All control gear of a dispensing machine should be wired on the bench and then go into the cabinet in one piece, 120 times a year. The carrier enters through a 900 x 370 mm opening and is screwed to two welded columns, which have M5 rivet nuts 428 mm either side of the middle and 140 mm above and below it. It holds three servo drives (42 mm wide, screws 162 mm apart), a motion controller (screws 184 x 80), a 250 mm DIN rail (screws 232 apart), four circuit boards of 110 x 76 mm on M3 standoffs at 100 x 66, and an M5 earth screw. A 24 V supply of 159 x 97 mm has M3 threads in its base at 117 x 77 mm, which screws may enter by 2 mm at most. Together the gear weighs about 5 kg. The drives give off heat.

I choose a flat plate, 876 x 330 x 6.35 mm, which passes the opening with 24 mm to spare in width and 40 mm in height. It is laser-cut from 5052 aluminium, drilled and tapped. Left uncoated, it spreads the drives' heat and gives the earth screw bare metal.

The thickness does two jobs. It takes M3, M4 and M5 threads directly, so there are no nuts to reach behind the plate. It also suits the supply, which is screwed from behind: an M3 x 8 screw stands out by 8 - 6.35 = 1.65 mm, under the 2 mm allowed.

The drives stand side by side at 60 mm pitch, with 18 mm of air between them. Power gear keeps to one side and the four boards to the other. The four mounting holes are 6.6 mm for M5 screws, because welded columns don't hold their distance closely.

The model, in CadQuery:

```python
"""Electrical plate, drawn lying flat about its middle: in the cabinet y points up, and the gear's face, z = 0, looks out of the opening."""

import cadquery as cq

SIDES = (-1, 1)
SKIN = 1.52
LUG = 6.35
CLEAR = {2: 2.4, 3: 3.4, 4: 4.5, 5: 5.5, 6: 6.6, 8: 9, 10: 11}
HALF = 505
FRAME_X = HALF - SKIN
COLUMN = (88.9, 152.4)
COLUMN_X = FRAME_X - COLUMN[0] / 2
E_PLATE = (876, 330)
E_SCREW = (31, 140)
DRIVES = [(-210, 60), (-270, 60), (-330, 60)]
DRIVE_SCREW = 81
CONTROLLER_AT = (-50, 85)
CONTROLLER_SCREW = (92, 40)
SUPPLY_AT = (-40, -90)
SUPPLY_SCREW = (58.5, 38.5)
DIN_AT = (-270, -100)
DIN_SCREW = 116
EARTH_AT = (-400, -40)
KEY_BOARDS, VALVE_BOARDS = [(140, 100), (290, 100)], [(140, -10), (290, -10)]
BOARD_HOLES = (100, 66)


def grid(x, y):
    return [(a * x, b * y) for a in SIDES for b in SIDES]


def shifted(centres, offsets):
    return [(x + a, y + b) for x, y in centres for a, b in offsets]


plate = (
    cq.Workplane("XY")
    .rect(*E_PLATE)
    .extrude(-LUG)
    .edges("|Z")
    .fillet(5)
    .faces(">Z")
    .workplane(origin=(0, 0, 0))
    .pushPoints(grid(COLUMN_X - E_SCREW[0], E_SCREW[1]))
    .hole(CLEAR[6])  # wide, for the welded columns
    .pushPoints(shifted(DRIVES, [(0, -DRIVE_SCREW), (0, DRIVE_SCREW)]))
    .hole(4)
    .pushPoints(shifted([CONTROLLER_AT], grid(*CONTROLLER_SCREW)))
    .hole(4)
    .pushPoints(shifted([DIN_AT], [(-DIN_SCREW, 0), (DIN_SCREW, 0)]))
    .hole(4)
    .pushPoints(shifted([SUPPLY_AT], grid(*SUPPLY_SCREW)))
    .hole(CLEAR[3])
    .pushPoints(shifted(KEY_BOARDS + VALVE_BOARDS, grid(BOARD_HOLES[0] / 2, BOARD_HOLES[1] / 2)))
    .hole(3)
    .pushPoints([EARTH_AT])
    .hole(5)
)

result = plate
```
